- Front half of a desk figure's round helmet, with its half of the neck. Datum in mm: the helmet's centre; angles round the fore-aft axis, 90° being up.
- Rear half: a 103 ball, meeting at the centre plane. Three 2.2 x 9.5 screws come from behind at radius 44.6, at 90, −40 and −140°. They also clamp a 1.6 thick liner, 1.6 behind the seam.
- Visor: sphere of radius 48.8, 1.8 thick. Its edge is 64.8° from straight ahead at the top and 44.8° at the bottom, and 9.15 ahead of the seam at the ears.
- Rim over that edge: four 2 mm pegs at 62, 118, −58 and −122°.
- Ears: flats at x ±49.4, with 3 mm square pegs.
- Body: collar opening 28.5 x 20.5; shoulders' opening 31.4 x 23.4, their underside 47.7 below centre. Leads pass through.
- 10 N pull on the helmet. Indoors; 100,000 a year.

The visor lies on a smaller sphere than the helmet, so its edge needs a seat below the helmet's surface. I sink a ledge about 2.3 mm wide into the ball, at the radius of the visor's inside. The ledge itself is 1.8 mm thick.

The shell is ABS, injection moulded, with 2.2 mm walls. A lip 1.6 mm high on the seam locates the rear half. The three bosses end level with the lip, where they meet the liner. They are long, so they are cored to 16.5 mm ahead of the seam, and a rib ties each to the wall.

The neck is a 28 x 20 mm oblong that can't turn in the collar, hollow for the leads. The pull goes through a flange reaching 4.2 mm out from the neck, 2.5 mm of it under the shoulders. It has 0.2 mm of play there, and two small crush ribs take that up so that the head doesn't wobble.

The part in FreeCAD (millimetres):

```python
"""Helmet front."""

import math
import FreeCAD as App
import Part
from FreeCAD import Vector

FRONT, REAR = -1, 1
HANDS = (1, -1)  # the figure's left side, then its right
DRAFT, POST_DRAFT, SHUT_OFF = 1.0, 0.8, 3.0  # the last where steel shuts on steel
SLOPE = math.tan(math.radians(DRAFT))
WALL = 2.2
LIP_STEP = 1.25
LIP_HIGH = 1.6
PILOT = 1.85
BOSS = 4.8
PIN_DRAFT = 0.55
SHOULDER_Z = 73
NECK = (28, 20)  # oblong, so that the collar cannot turn
NECK_FLANGE, NECK_Z, CHIN_Z = 4.2, 68.3, 76.6
NECK_PLAY, NECK_RIB = 0.2, (4, 0.45, 0.04)  # under the shoulders, and the crush ribs that take it up: x, radius, squeeze
HELMET_Z, HELMET_R, VISOR_R, VISOR_WALL = 118.5, 51.5, 48.8, 1.8
RIM_PATH = [(-90, 45.5), (-60, 51), (-45, 58.5), (-30, 68), (-15, 77), (0, 82), (20, 81), (40, 75.5), (60, 69.5), (90, 65.5)]  # degrees round the y axis, and from the front
VISOR_EDGE, VISOR_LEDGE = -0.7, -3.5  # degrees from the rim's middle
VISOR_END, LEDGE_END = -9.15, -12  # y at which visor and ledge end under the ears
RIM_PEGS, RIM_PEG = (62, 118, -58, -122), (2, 5)
EAR_FLAT = 49.4
DISC_PEG = 3
HELMET_SCREWS = [(44.6 * math.cos(math.radians(a)), 44.6 * math.sin(math.radians(a))) for a in (90, -40, -140)]
HELMET_CORE_Y = -16.5  # their bosses are cored this far
HELMET_TIE = (1.1, 5, 1.2)  # a rib from each boss to the wall: its middle as a multiple of the screw's radius, length, thickness


def ball(radius):
    """A sphere with its poles on the y axis."""
    sphere = Part.makeSphere(radius)
    sphere.Placement = App.Placement(Vector(0, 0, 0), App.Rotation(Vector(0, 0, -1), Vector(-1, 0, 0), Vector(0, 1, 0), "ZXY"))
    return sphere


def beyond(point, normal):
    """All that lies on the side of a plane to which its normal points."""
    box = Part.makeBox(400, 400, 200, Vector(-200, -200, 0))
    box.Placement = App.Placement(Vector(*point), App.Rotation(Vector(0, 0, 1), Vector(*normal)))
    return box


def past(y, side):
    return beyond((0, y, 0), (0, side, 0))


def level(z, side, up, draft=DRAFT):
    """All above (up = 1) or below (-1) a level that has draft away from the seam."""
    return beyond((0, 0, z), (0, side * math.tan(math.radians(draft)), up))


def post(x, z, tip, root, d, draft=POST_DRAFT):
    """A round post or hole along y: d across at its tip, and wider toward its root."""
    high = abs(root - tip)
    return Part.makeCone(d / 2, d / 2 + high * math.tan(math.radians(draft)), high, Vector(x, tip, z), Vector(0, root - tip, 0))


def rib(x, z, tip, root, long, thick, turn=0.0, draft=POST_DRAFT):
    """A rib or notch along y: long x thick at its tip, and wider toward its root."""
    more = 2 * abs(root - tip) * math.tan(math.radians(draft))
    c, s = math.cos(math.radians(turn)), math.sin(math.radians(turn))
    wires = []
    for y, k in ((tip, 0), (root, more)):
        a, b = (long + k) / 2, (thick + k) / 2
        corners = [Vector(x + u * c - v * s, y, z + u * s + v * c) for u, v in ((-a, -b), (a, -b), (a, b), (-a, b))]
        wires.append(Part.makePolygon(corners + corners[:1]))
    return Part.makeLoft(wires, True, True)


def seam_face(half):
    faces = [f for f in half.Faces if isinstance(f.Surface, Part.Plane) and abs(f.Surface.Axis.y) > 0.9999 and abs(f.CenterOfMass.y) < 0.01]
    return max(faces, key=lambda f: f.Area)


def lip(room):
    """The front shell's lip; room gives the inside of that shell for any wall."""
    return seam_face(room(LIP_STEP)).extrude(Vector(0, LIP_HIGH, 0))


def lip_room(inside):
    return seam_face(inside).extrude(Vector(0, LIP_HIGH + 1, 0))


def neck(more, low, high):
    """The oblong neck between two heights, grown by more all round."""
    r = NECK[1] / 2 + more
    x = (NECK[0] - NECK[1]) / 2
    outline = Part.Wire([
        Part.LineSegment(Vector(-x, -r, low), Vector(x, -r, low)).toShape(),
        Part.Arc(Vector(x, -r, low), Vector(x + r, 0, low), Vector(x, r, low)).toShape(),
        Part.LineSegment(Vector(x, r, low), Vector(-x, r, low)).toShape(),
        Part.Arc(Vector(-x, r, low), Vector(-x - r, 0, low), Vector(-x, -r, low)).toShape(),
    ])
    return Part.Face(outline).extrude(Vector(0, 0, high - low))


def rim_way(turn, more=0.0):
    """The direction from the helmet's centre to the middle of the rim, so many degrees round the y axis; more moves it toward the seam."""
    side, turn = (1, turn) if abs(turn) <= 90 else (-1, math.copysign(180, turn) - turn)
    rows = [(-180 - RIM_PATH[1][0], RIM_PATH[1][1]), *RIM_PATH, (180 - RIM_PATH[-2][0], RIM_PATH[-2][1])]
    k = next(k for k in range(1, len(rows) - 2) if turn <= rows[k + 1][0])
    (a, p), (b, q) = rows[k], rows[k + 1]
    rates = [(rows[i + 1][1] - rows[i - 1][1]) / (rows[i + 1][0] - rows[i - 1][0]) * (b - a) for i in (k, k + 1)]
    t = (turn - a) / (b - a)
    open_by = math.radians(more + (1 + 2 * t) * (1 - t) ** 2 * p + t * (1 - t) ** 2 * rates[0] + t * t * (3 - 2 * t) * q + t * t * (t - 1) * rates[1])
    return Vector(side * math.sin(open_by) * math.cos(math.radians(turn)), -math.cos(open_by), math.sin(open_by) * math.sin(math.radians(turn)))


def visor_zone(more, y):
    """The visor's opening seen from the side and drawn across the helmet: it follows the rim, and ends at y by the ears."""
    ways = [rim_way(turn, more) * VISOR_R for turn in (-90, -45, -20, 0, 25, 50, 90)]
    points = [Vector(0, way.y, way.z) for way in ways]
    low, high = points[0] + Vector(0, -12, -9), points[-1] + Vector(0, -6, 12)
    rim = Part.BSplineCurve()
    rim.interpolate([low, *points, high])
    rest = Part.makePolygon([high, Vector(0, high.y, 90), Vector(0, -90, 90), Vector(0, -90, -90), Vector(0, low.y, -90), low])
    face = Part.Face(Part.Wire([rim.toShape(), *rest.Edges]))
    zone = face.extrude(Vector(90, 0, 0)).fuse(face.extrude(Vector(-90, 0, 0)))
    return zone.cut(past(y, REAR))


def side_flats(x, side):
    """What lies outside a pair of drafted flats, such as those under the ears."""
    return [beyond((hand * x, 0, 0), (hand, side * SLOPE, 0)) for hand in HANDS]


def helmet_body(side, wall=0.0):
    """Half of the helmet with its neck, less a wall: a ball with flats under the ears and the chin, and a sunk ledge for the visor."""
    half = ball(HELMET_R - wall)
    half = half.cut([*side_flats(EAR_FLAT - wall, side), level(CHIN_Z - HELMET_Z + wall, side, -1)])
    if side == FRONT:
        half = half.cut(visor_zone(VISOR_EDGE + 0.15 + wall * 1.2, VISOR_END + 0.45 + wall).cut(ball(VISOR_R - VISOR_WALL - 0.03 - wall * 0.8)))
    half = half.fuse(neck(-wall, NECK_Z - HELMET_Z - wall, CHIN_Z - HELMET_Z + 4))
    if not wall:
        flange = neck(NECK_FLANGE, NECK_Z - HELMET_Z - 1, SHOULDER_Z - HELMET_Z)
        half = half.fuse(flange.cut(level(SHOULDER_Z - WALL - NECK_PLAY - HELMET_Z, side, 1)))
        half = half.cut(level(NECK_Z - HELMET_Z, side, -1, SHUT_OFF))
    return half.cut(past(0, -side))


def neck_ribs(side):
    """Half-round crush ribs on the flange, which draw the chin and the collar down on the shoulders; their tips taper to lead in."""
    x, radius, squeeze = NECK_RIB
    near, long, lead = NECK[1] / 2 - 0.5, NECK_FLANGE - 0.7, 1
    along = Vector(0, side, -SLOPE).normalize()
    ribs = []
    for hand in HANDS:
        start = Vector(hand * x, side * near, SHOULDER_Z - WALL + squeeze - radius - near * SLOPE - HELMET_Z)
        tip = Part.makeCone(radius, 0.1, lead, start + along * long, along)
        ribs.append(Part.makeCylinder(radius, long, start, along).fuse(tip))
    return ribs


def ear_holes(side):
    """Square notches in the seam for the pegs of the ear discs."""
    wide = DISC_PEG + 0.2
    return [Part.makeBox(6, wide + (1 if side == FRONT else 0), wide, Vector(hand * EAR_FLAT - 3, -wide / 2, -wide / 2)) for hand in HANDS]


def rim_pegs(more):
    """The holes, with play, for the pegs behind the rim."""
    ways = [rim_way(turn, VISOR_EDGE) * (VISOR_R + 1.3) for turn in RIM_PEGS]
    return [post(way.x, way.z, way.y + RIM_PEG[1] + 5, way.y - 6, RIM_PEG[0] + more - 0.14) for way in ways]


def helmet_ties(tip, root):
    """Ribs that tie the screw bosses to the wall."""
    out, long, thick = HELMET_TIE
    return [rib(x * out, z * out, tip, root, long, thick, math.degrees(math.atan2(z, x))) for x, z in HELMET_SCREWS]


room = helmet_body(FRONT, WALL)
shell = helmet_body(FRONT)
shell = shell.fuse(lip(lambda wall: helmet_body(FRONT, wall)).cut(beyond((0, 0, CHIN_Z - HELMET_Z), (0, 0, -1))))
shell = shell.cut([room, lip_room(room), visor_zone(VISOR_LEDGE, LEDGE_END)])
core = helmet_body(FRONT, WALL / 2).cut(visor_zone(VISOR_LEDGE + 0.5, LEDGE_END + 0.5)).fuse(past(-1, REAR))
shell = shell.fuse([boss.common(core) for boss in [post(x, z, LIP_HIGH, -25, BOSS) for x, z in HELMET_SCREWS] + helmet_ties(-1.2, -25)])
shell = shell.fuse(neck_ribs(FRONT)).removeSplitter()
shell = shell.cut([post(x, z, LIP_HIGH, HELMET_CORE_Y, PILOT, -PIN_DRAFT) for x, z in HELMET_SCREWS])
shell = shell.cut(ear_holes(FRONT) + rim_pegs(0.25))

result = shell
Part.show(result)
```
